We need a post that carries the GPS and radio antenna above a survey submarine's hull. Datum: top of the hull, x forward, z up.

- Hull: a cylinder of 266.5 mm radius along x. Two M6 threads in a metal backing lie at x = ±38 on the centreline.
- Antenna: a potted head on a flat underside, 78 x 42 mm, centred 6 mm ahead of its spigot. The spigot is 15.6 mm thick and leans 4°, so that its lower end points forward. A whip on it hangs 220 mm down. The underside must lie level, at least 280 mm up.
- Cable plug: 17.8 mm in diameter and 12 mm long, potted into the foot at x = 0 from below. Its lead runs up to the whip.

A snagged line may pull 100 N sideways at the head. It lives in seawater and sun, down to 200 m. Six a year.

The antenna's leaning spigot sets the post's rake of 4°, and one 16 mm bore along that line takes spigot, whip and lead. An oval post that leans, widens at the top and ends in a saddle would need several set-ups to mill. At six a year I print it in PA12, which does not corrode.

The underside of the head comes to 322 mm. The post tapers from 52 x 32 mm at the root to 44 x 28, then flares to 58 x 32 under the head. At the root, 100 N x 0.32 m on 5.0 cm³ gives about 6 MPa, low for this nylon.

The foot is an oval of 100 x 52 mm, 12 mm high, hollowed to the hull with 0.1 mm of play. Its 6.6 mm screw holes lie clear of the post, so washers and a key have room. An 18 mm pocket in the underside takes the plug.

The part in CadQuery (millimetres):

```python
"""Mast. The origin lies on top of the hull."""

import math
import cadquery as cq

HULL_R = 266.5
MAST_SCREW_PITCH = 76
CLEAR = {3: 3.4, 4: 4.5, 5: 5.5, 6: 6.6, 8: 9, 10: 11, 12: 13.5}


def tan(angle):
    return math.tan(math.radians(angle))


SKIN_PLAY = 0.1  # under a fitting
MAST_H, MAST_RAKE, MAST_ROOT, MAST_TOP, MAST_BORE = 322, 4, (52, 32), (44, 28), 16
MAST_FOOT, MAST_FOOT_H = (100, 52), 12
MAST_NECK, MAST_NECK_H = (58, 32), 20  # the post widens into its head
MAST_HEAD_FORWARD = 6
MAST_LEAN = cq.Vector(-tan(MAST_RAKE), 0, 1)
MAST_SCREWS = [(k * MAST_SCREW_PITCH / 2, 0) for k in (-1, 1)]
MAST_PLUG = (18, 12)

foot = (
    cq.Workplane("XY", origin=(0, 0, -3))
    .ellipse(MAST_FOOT[0] / 2, MAST_FOOT[1] / 2)
    .extrude(3 + MAST_FOOT_H)
    .faces(">Z")
    .edges()
    .fillet(3)
)

post = (
    cq.Workplane("XY", origin=(MAST_LEAN * MAST_FOOT_H).toTuple())
    .ellipse(MAST_ROOT[0] / 2, MAST_ROOT[1] / 2)
    .transformed(offset=MAST_LEAN * (MAST_H - MAST_NECK_H - MAST_FOOT_H))
    .ellipse(MAST_TOP[0] / 2, MAST_TOP[1] / 2)
    .transformed(offset=MAST_LEAN * MAST_NECK_H + cq.Vector(MAST_HEAD_FORWARD, 0, 0))
    .ellipse(MAST_NECK[0] / 2, MAST_NECK[1] / 2)
    .loft(ruled=True)
)

hull = (
    cq.Workplane("YZ", origin=(0, 0, -HULL_R))
    .circle(HULL_R + SKIN_PLAY)
    .extrude(MAST_FOOT[0], both=True)
)
bore = (
    cq.Workplane(cq.Plane(origin=(0, 0, 0), xDir=(0, 1, 0), normal=MAST_LEAN.toTuple()))
    .circle(MAST_BORE / 2)
    .extrude(MAST_H + 10, both=True)
)
plug = cq.Workplane("XY").circle(MAST_PLUG[0] / 2).extrude(MAST_PLUG[1], both=True)
screws = (
    cq.Workplane("XY")
    .pushPoints(MAST_SCREWS)
    .circle(CLEAR[6] / 2)
    .extrude(2 * MAST_FOOT_H, both=True)
)

result = foot.union(post).cut(hull).cut(bore).cut(plug).cut(screws)
```
